- Drives a propeller directly from an electric motor, in oil inside the case and in sea water outside.
- z runs along the axis toward the propeller, from 0 at the nozzle's mouth.
- Resolver rotor: bore 12, z −141 to −128, glued.
- Bearing 6202: bore 15, z −124.8 to −113.8; its housing stops it toward the nose.
- Magnet rotor: bore 25, z −104 to −44, glued.
- Bearing 6203: bore 17, z −34 to −22; its housing stops it toward the propeller.
- Face seal for a 16 mm shaft: z 0 to 22.
- Propeller: bore 16, z 42 to 92, with a slot 5.2 wide across its front face, to z 47.5. An end cone behind it is bored 16 up to z 96.
- Torque 8 N m, 12 at peak; 1800 rpm; thrust 440 N either way.
- 36 a year.

Everything here slides on from one end or the other, so the shaft is thickest in the middle and steps down both ways. It is turned from both ends in 316, since its tail runs in sea water.

A 29 mm collar stops the magnet rotor at z −44. A 20 mm shoulder bears on the front bearing and a 22 mm one on the rear. Thrust ahead goes into the 6202 and thrust astern into the 6203, each against its housing's stop.

The propeller's slot calls for a cross pin, so there is a 5 mm hole at z 45. At 12 N m the pin carries 750 N at each side, or 38 MPa in shear, before thrust and the end screw's pull are added. The 16 mm shaft sees 15 MPa in twist before the hole, so the bought seal and bearings set its sizes. It ends at z 95, 1 mm short of the cone's floor, and an M6 thread 18 mm deep draws cone and propeller home.

The part in CadQuery (millimetres):

```python
"""Thruster shaft."""

import cadquery as cq

PITCH = 1  # M6
TIGHT = 0.01
BOND = 0.04
STATOR_Z = (-104, -44)
ROTOR_BORE = 25
PROP_SHAFT = 16
PIN_Z = 45

# Diameters and their places along z; a third number chamfers that corner.
SHAFT = [(0, -142), (12 - BOND, -142, 0.5), (12 - BOND, -128), (15 + TIGHT, -128, 0.5), (15 + TIGHT, -113.8), (20, -113.8), (20, STATOR_Z[0] - 1), (ROTOR_BORE - BOND, STATOR_Z[0] - 1, 0.5), (ROTOR_BORE - BOND, STATOR_Z[1]),
         (29, STATOR_Z[1]), (29, -40), (22, -40), (22, -34), (17 + TIGHT, -34), (17 + TIGHT, -1), (PROP_SHAFT - 0.03, 0), (PROP_SHAFT - 0.03, 95, 0.8), (0, 95)]

shaft = (
    cq.Workplane("XZ")
    .polyline([(p[0] / 2, p[1]) for p in SHAFT])
    .close()
    .revolve(360, (0, 0, 0), (0, 1, 0))
)
for d, z, *size in SHAFT:
    if size:
        shaft = (
            shaft.edges("%CIRCLE")
            .filter(lambda e: abs(e.radius() - d / 2) < 1e-3 and abs(e.Center().z - z) < 1e-3)
            .chamfer(size[0])
        )

# A blind thread, drilled three pitches deeper.
end = cq.Workplane("XY", origin=(0, 0, 95))
shaft = shaft.cut(end.circle(6 / 2).extrude(-18))
shaft = shaft.cut(
    cq.Workplane("XY", origin=(0, 0, 95)).circle((6 - PITCH) / 2).extrude(-(18 + 3 * PITCH))
)

pin_hole = cq.Workplane("YZ", origin=(0, 0, PIN_Z)).circle(5 / 2).extrude(PROP_SHAFT / 2, both=True)

result = shaft.cut(pin_hole)
```
